The user's forearm, up to 85 mm across, rests on this part of a worn grabber and is drawn down on it by a cuff with up to 60 N. It sits over a flat carrier plate, 163 x 44 x 3.4 mm, whose underside is the datum. The carrier's ends lean inward by 22° and have three lugs up to 11 mm high: two at the front, 17 mm to one side of the middle and 13 mm to the other, and one at the rear, on the 13 mm side. Press snaps go into these lugs 6.7 mm above the datum, square to the leaning ends. Each has a 15 mm cap, and its post grips 6.5 mm of material. Two 25 mm straps, 105 mm apart, wrap round the part and the carrier. The box below is 70 mm wide, and its lid comes up to the datum. The part must come off without tools and wipe clean of sweat. 30 a year.

An arm rest has to be soft, shaped and washable. Cut foam would need a sewn cover, so I mould self-skinning foam, whose skin is the cover. The mould parts along the widest line and needs no slides, as the pocket narrows upward.

The top is a trough of 58.7 mm radius, wide enough for an 85 mm arm, between two rims of 7 mm radius that stand 7 mm over its bottom. The whole is 191 x 73 mm. A pocket underneath takes the carrier, and 8.6 mm of foam remains between plate and arm, but only about 3 mm over the lugs.

I leave out the press snaps, as they would hurt the arm. The upper edge of a cap would lie 6.7 + 6.5 sin 22° + 7.5 cos 22° = 16.1 mm over the datum, but the trough is only 13.5 mm high at 13 mm from the middle and 14.5 mm at 17 mm, so 2.6 and 1.6 mm of bare metal would stand up into it. Instead, the pocket places the pad on the carrier, and the two straps hold it there.

I ask the carrier's designer to leave out the three snap sockets and their 6.2 mm holes, but to keep the lugs: the plate reaches only 1.9 mm into the pocket, and the lugs up to 9.5 mm.

The part in build123d (millimetres):

```python
"""Pad. The carrier is called cradle here; the middle of its underside, the datum, lies at x = 0, y = 0, z = 53, and x points to the rear."""

import math
from build123d import *

CUT = Mode.SUBTRACT
BASE_H = 50
PLINTH_H = 3
PLINTH_Z = BASE_H + PLINTH_H
PAD_UNDER, PAD_VALLEY, RIM_Y, RIM_H, RIM_R = 54.5, 65, 29.5, 65, 7
PAD_W = 2 * (RIM_Y + RIM_R)
TROUGH_R = (RIM_Y ** 2 + (RIM_H - PAD_VALLEY) ** 2 - RIM_R ** 2) / (2 * (RIM_R + RIM_H - PAD_VALLEY))
PAD_FLAT, PAD_SHOULDER = 66, 85  # half lengths: of one section, and to the control point that shapes the rounded ends
PAD_ROWS = [(-36.4, 85, 81), (-35.7, 91, 87), (-34, 95.5, 91.5), (-31.5, 97.5, 93.5), (-27.5, 94.5, 91.5), (-23, 89.5, 87.5), (-17.5, 86.5, 86), (-12, 86, 86), (-6, 86, 87),
            (0, 86, 88.5), (6, 86, 90), (12, 85.5, 91), (17.5, 85, 92), (23, 86, 92.5), (27.5, 88, 93), (31.5, 89.5, 93), (34, 90.5, 93), (35.7, 91, 92.5),
            (36.4, 90.5, 91.5)]  # across, length to the front, length to the rear
CRADLE_L, CRADLE_W, CRADLE_T, CRADLE_LEAN = 163, 44, 3.4, 22
LUG_L, LUG_W, LUG_H, LUG_COVER = 13, 11, 11, 3.2
LUGS = [(-1, 17), (-1, -13), (1, -13)]  # end, across
TO_REAR = Rot(0, 90, 0)


def pad_heights(y):
    """Underside, widest line and top of the pad, y from its middle."""
    y, under_r = abs(y), RIM_H - PAD_UNDER
    if y < RIM_Y * TROUGH_R / (TROUGH_R + RIM_R):
        top = PAD_VALLEY + TROUGH_R - math.sqrt(TROUGH_R ** 2 - y ** 2)
    else:
        top = RIM_H + math.sqrt(RIM_R ** 2 - (y - RIM_Y) ** 2)
    under = RIM_H - math.sqrt(under_r ** 2 - max(y + under_r - PAD_W / 2, 0) ** 2)
    return under, PAD_UNDER + 3.5 + (under_r - 3.5) * (2 * y / PAD_W) ** 2, top


def cradle_blank():
    with BuildPart(mode=Mode.PRIVATE) as blank:
        with BuildSketch(Plane.YZ):
            with Locations((0, PLINTH_Z)):
                Trapezoid(CRADLE_W, CRADLE_T, 86, align=(Align.CENTER, Align.MIN))
        extrude(amount=CRADLE_L / 2, both=True)
        for end, y in LUGS:  # they place the pad
            with BuildSketch(Plane.XY.offset(PLINTH_Z)):
                with Locations((end * (CRADLE_L - LUG_L) / 2, y)):
                    RectangleRounded(LUG_L, LUG_W, 2)
            extrude(amount=LUG_H, taper=3)
        with Locations(Pos(0, 0, PAD_VALLEY + TROUGH_R) * TO_REAR):  # their tops follow the pad's trough
            Cylinder(TROUGH_R + LUG_COVER, CRADLE_L, mode=CUT)
        with BuildSketch(Plane.XZ):
            with Locations((0, PLINTH_Z)):
                Trapezoid(CRADLE_L, LUG_H + 1, 90 - CRADLE_LEAN, align=(Align.CENTER, Align.MIN))
        extrude(amount=CRADLE_W, both=True, mode=Mode.INTERSECT)
    return blank.part


def pad_skin():
    with BuildPart(mode=Mode.PRIVATE) as skin:
        for y, front, rear in PAD_ROWS:
            under, mid, top = pad_heights(y)
            with BuildSketch(Plane.XZ.offset(-y)):
                with BuildLine():
                    Line((-PAD_FLAT, top), (PAD_FLAT, top))
                    for end, half, first, last in ((1, rear, top, under), (-1, front, under, top)):
                        shoulder = min(half, PAD_SHOULDER)
                        run = lambda z: [(end * PAD_FLAT, z), (end * (shoulder - 4), z), (end * shoulder, z), (end * half, mid + 0.6 * (z - mid)), (end * half, mid)]
                        Bezier(*run(first))
                        Bezier(*run(last)[::-1])
                    Line((PAD_FLAT, under), (-PAD_FLAT, under))
                make_face()
        loft()
    return skin.part


with BuildPart() as pad:
    add(pad_skin())
    add(cradle_blank(), mode=CUT)  # the pocket

result = pad.part
```
